- Outboard wall of a field robot's side frame. Datum: x rearward from the front rails' front face, z up from the ground, mm.
- Front rails: 100 square, x 0 to 100, centred at z 590 and 990; the frame slides onto them sideways.
- Rear rail: 100 square, x 1725 to 1825, centred at z 775; it crosses just behind the plate.
- Axle bearing housing (420, 305): spigot 80, six M8 on 104, two of them level with the axle.
- Gearmotor (233, 807): body 100, its plate on four M8 on 150, at 45 degrees.
- Chain idler, M10: (252, 530), to move 50 forward.
- M8 cross members: x 26/88, z 668/912; x 135/215, z 568/612/968/1012; x 488/543/598, z 864/998; x 1615/1665, z 703/848; (847, 937), (1123, 897), (1228, 897); floor, nine at 77 pitch rising 30 degrees from (812, 354).
- M4 lid screws: (280, 1032), (640, 1032), (898, 1015), (1275, 969), (1652, 922).
- Panel socket, M28: (38, 791).
- A 600 caster wheel swings below, about x 1660, trail 255.
- Chain pull: 5.1 kN peak. Mud. 10 a year.

One flat plate holds axle, motor and idler in a single cut, so the chain's centres come from the laser and not from assembly. It is 4 mm stainless 304, which needs no paint in mud and is just thick enough to tap M4 for the lid screws.

The outline follows the neighbours. Notches 1 mm clear of the rails let the frame slide on. The belly rises at 30 degrees: the caster, swung forward, has its centre at (1405, 300), 322 mm from that edge, so the 300 mm radius passes with about 20 mm. In front the edge rounds the axle on a 165 mm radius. The top is level to x 760 and then falls 7 degrees along the lid screws.

A rounded five-cornered window takes out weight between the loaded areas. The idler's slot is 72 x 11 mm and lies mostly ahead of its first position, so the bolt can move 55 mm forward as the chain wears. There are also three round access holes near the top.

CAD program (CadQuery, mm):

```python
"""Outer plate, drawn flat: the brief's z is y here, and the thickness runs along z."""

import math
import cadquery as cq

HOLE = {3: 3.4, 4: 4.5, 5: 5.5, 6: 6.6, 8: 9, 10: 11, 12: 13.5, 14: 15.5}  # clearance holes
RAIL = 100
LADDER_Z, LADDER_HEIGHT = 540, 500
TOP_Z = LADDER_Z + LADDER_HEIGHT
RAIL_ZS = (LADDER_Z + RAIL / 2, TOP_Z - RAIL / 2)
BOLT_RISE = 22
BEAM_X = 760
BEAM_BOLT_X, BEAM_BOLT_ZS = 87, (895, 937, 979)
REAR_RAIL_Z = 775
SHIM_T = 1  # the rear rail goes between the swivel channels with this much play; a shim of 0.5, 1 or 1.5 fills it
SIDE_T = 4
NOTCH_PLAY = 1
RIDGE_X, ROOF_ANGLE, TAIL_X = 760, 7, 1722
KNEE, KNEE_R, BELLY_ANGLE = (1420, 680), 60, 30
NOSE_X, NOSE_R = 386, 165
WINDOW = [(402, 388, 10), (545, 388, 30), (1320, 792, 60), (728, 858, 150), (264, 578, 45)]  # x, z, corner radius
ACCESS_HOLES = [(322, 919, 24), (375, 926, 14), (426, 919, 24)]  # x, z, diameter
FLANGE_BOLT = 22  # from a channel's web to the bolts in its flanges
FRONT_BOLT_XS, FRONT_BOLT_ZS = (26, 88), (668, 912)
CLAMP_BOLT_XS = (135, 215)
TIE_X = 543
TIE_PITCH = 55
TIE_ZS = (864, 998)
SPACERS = [(BEAM_X + BEAM_BOLT_X, BEAM_BOLT_ZS[1]), (1123, 897), (1228, 897)]
PAN_X = 760
PAN_BOLT_START = 73
PAN_BOLT_PITCH = 77
PAN_BOLTS = 9
LID_T = 2
LID_SCREW_DROP = 12
FRONT_LID_SCREWS, REAR_LID_SCREWS = (280, 640), (140, 520, 900)
SOCKET_AT = (38, 791)
SOCKET_THREAD = 28
AXLE_AT = (420, 305)
CARTRIDGE_CIRCLE = 104
CARTRIDGE_SCREWS = 6
CARTRIDGE_SPIGOT_D = 80
CARTRIDGE_PLAY = 0.3
CHAIN_PITCH = 15.875
CHAIN_LINKS = 90
CHAIN_HEIGHT = 15
PINION_TEETH = 12
WHEEL_TEETH = 31
IDLER_Z = 530
IDLER_D = 50
IDLER_SLOT = 72
IDLER_TAKE_UP = 25
MOTOR_AT = (233, 807)
MOTOR_PLATE_CIRCLE = 150
MOTOR_D = 100
SWIVEL_BOLT_XS = (1615, 1665)
HOUSING_Z, HOUSING_HEIGHT = REAR_RAIL_Z - RAIL / 2, RAIL + SHIM_T


def polar(radius, angle, centre=(0, 0)):
    return centre[0] + radius * math.cos(math.radians(angle)), centre[1] + radius * math.sin(math.radians(angle))


def circle_of(diameter, count, start=0, centre=(0, 0)):
    return [polar(diameter / 2, start + 360 * k / count, centre) for k in range(count)]


def grid(xs, ys):
    return [(x, y) for x in xs for y in ys]


def both(value, middle=0):
    return middle - value, middle + value


def belly_z(x):
    return KNEE[1] - (KNEE[0] - x) * math.tan(math.radians(BELLY_ANGLE))


def on_belly(along, rise):
    return polar(rise, BELLY_ANGLE + 90, polar(along, BELLY_ANGLE, (PAN_X, belly_z(PAN_X))))


def on_roof(along, drop):
    """A point of the rear lid, from its upper face at the ridge."""
    return polar(2 * LID_T - drop, 90 - ROOF_ANGLE, polar(along, -ROOF_ANGLE, (RIDGE_X, TOP_Z)))


def pitch_radius(teeth):
    return CHAIN_PITCH / 2 / math.sin(math.pi / teeth)


def chain_path(idler_x):
    """For the wheel sprocket, the pinion and the idler: centre, radius, the angles at which the chain runs on and off, degrees a link, and the free run that follows."""
    wheels = [(AXLE_AT, pitch_radius(WHEEL_TEETH)), (MOTOR_AT, pitch_radius(PINION_TEETH)), ((idler_x, IDLER_Z), (IDLER_D + CHAIN_HEIGHT) / 2)]
    runs = []
    for (a, ra), (b, rb) in zip(wheels, wheels[1:] + wheels[:1]):
        span = math.dist(a, b)
        runs.append((math.degrees(math.atan2(b[1] - a[1], b[0] - a[0]) - math.acos((ra - rb) / span)), math.sqrt(span ** 2 - (ra - rb) ** 2)))
    return [(centre, r, runs[k - 1][0], runs[k - 1][0] + (runs[k][0] - runs[k - 1][0]) % 360, 2 * math.degrees(math.asin(CHAIN_PITCH / 2 / r)), runs[k][1]) for k, (centre, r) in enumerate(wheels)]


def taut_idler_x():
    """Where the idler takes up all of the chain's slack."""
    tight, slack = MOTOR_AT[0] - IDLER_D / 2, MOTOR_AT[0] + IDLER_D
    for _ in range(30):
        x = (tight + slack) / 2
        links = sum((off - on) / step + run / CHAIN_PITCH for _, _, on, off, step, run in chain_path(x))
        tight, slack = (x, slack) if links > CHAIN_LINKS else (tight, x)
    return x


IDLER_X = taut_idler_x()
PAN_BOLT_XS = [PAN_BOLT_START + k * PAN_BOLT_PITCH for k in range(PAN_BOLTS)]
SWIVEL_BOLT_ZS = (HOUSING_Z - FLANGE_BOLT, HOUSING_Z + HOUSING_HEIGHT + FLANGE_BOLT)
CHANNEL_BOLTS = {"front plate": grid(FRONT_BOLT_XS, FRONT_BOLT_ZS),
                 "clamps": grid(CLAMP_BOLT_XS, [z for rail in RAIL_ZS for z in both(BOLT_RISE, rail)]),
                 "ties": grid((TIE_X - TIE_PITCH, TIE_X, TIE_X + TIE_PITCH), TIE_ZS),
                 "pan": [on_belly(x, FLANGE_BOLT) for x in PAN_BOLT_XS],
                 "swivel": grid(SWIVEL_BOLT_XS, SWIVEL_BOLT_ZS)}
LID_SCREWS = [(x, TOP_Z + 2 * LID_T - LID_SCREW_DROP) for x in FRONT_LID_SCREWS] + [on_roof(x, LID_SCREW_DROP) for x in REAR_LID_SCREWS]
CARTRIDGE_HOLES = circle_of(CARTRIDGE_CIRCLE, CARTRIDGE_SCREWS, 0, AXLE_AT)
MOTOR_PLATE_BOLTS = circle_of(MOTOR_PLATE_CIRCLE, 4, 45, MOTOR_AT)


def rounded(corners):
    """A plate over a polygon of (x, y, corner radius)."""
    body = cq.Workplane("XY").polyline([c[:2] for c in corners]).close().extrude(SIDE_T)
    for x, y, radius in corners:
        if radius:
            body = body.edges(cq.selectors.NearestToPointSelector((x, y, SIDE_T / 2))).fillet(radius)
    return body


def side_plate_blank():
    """The outline, the window and the holes that the outer and the inner plate share."""
    back, low, high = RAIL + NOTCH_PLAY, LADDER_Z + RAIL + NOTCH_PLAY, TOP_Z - RAIL - NOTCH_PLAY
    tail_z = TOP_Z - (TAIL_X - RIDGE_X) * math.tan(math.radians(ROOF_ANGLE))
    outline = rounded([(0, low, 0), (back, low, 2), (back, LADDER_Z, 0), (NOSE_X, belly_z(NOSE_X), NOSE_R), (*KNEE, KNEE_R), (TAIL_X, KNEE[1], 5),
                       (TAIL_X, tail_z, 3), (RIDGE_X, TOP_Z, 0), (back, TOP_Z, 0), (back, high, 2), (0, high, 0)])
    return (
        outline.cut(rounded(WINDOW))
        .pushPoints([spot for row in CHANNEL_BOLTS.values() for spot in row] + SPACERS).circle(HOLE[8] / 2).cutBlind(SIDE_T)
        .pushPoints(LID_SCREWS).circle(4 / 2).cutBlind(SIDE_T)  # M4
    )


plate = (
    side_plate_blank()
    .pushPoints([AXLE_AT]).circle((CARTRIDGE_SPIGOT_D + CARTRIDGE_PLAY) / 2).cutBlind(SIDE_T)
    .pushPoints(CARTRIDGE_HOLES).circle(HOLE[8] / 2).cutBlind(SIDE_T)
    .pushPoints([MOTOR_AT]).circle((MOTOR_D + 2) / 2).cutBlind(SIDE_T)
    .pushPoints(MOTOR_PLATE_BOLTS).circle(HOLE[8] / 2).cutBlind(SIDE_T)
    .pushPoints([SOCKET_AT]).circle((SOCKET_THREAD + 1) / 2).cutBlind(SIDE_T)
)
for x, z, diameter in ACCESS_HOLES:
    plate = plate.pushPoints([(x, z)]).circle(diameter / 2).cutBlind(SIDE_T)
plate = plate.pushPoints([(round(IDLER_X) - IDLER_TAKE_UP, IDLER_Z)]).slot2D(IDLER_SLOT, HOLE[10]).cutBlind(SIDE_T)

result = plate
```
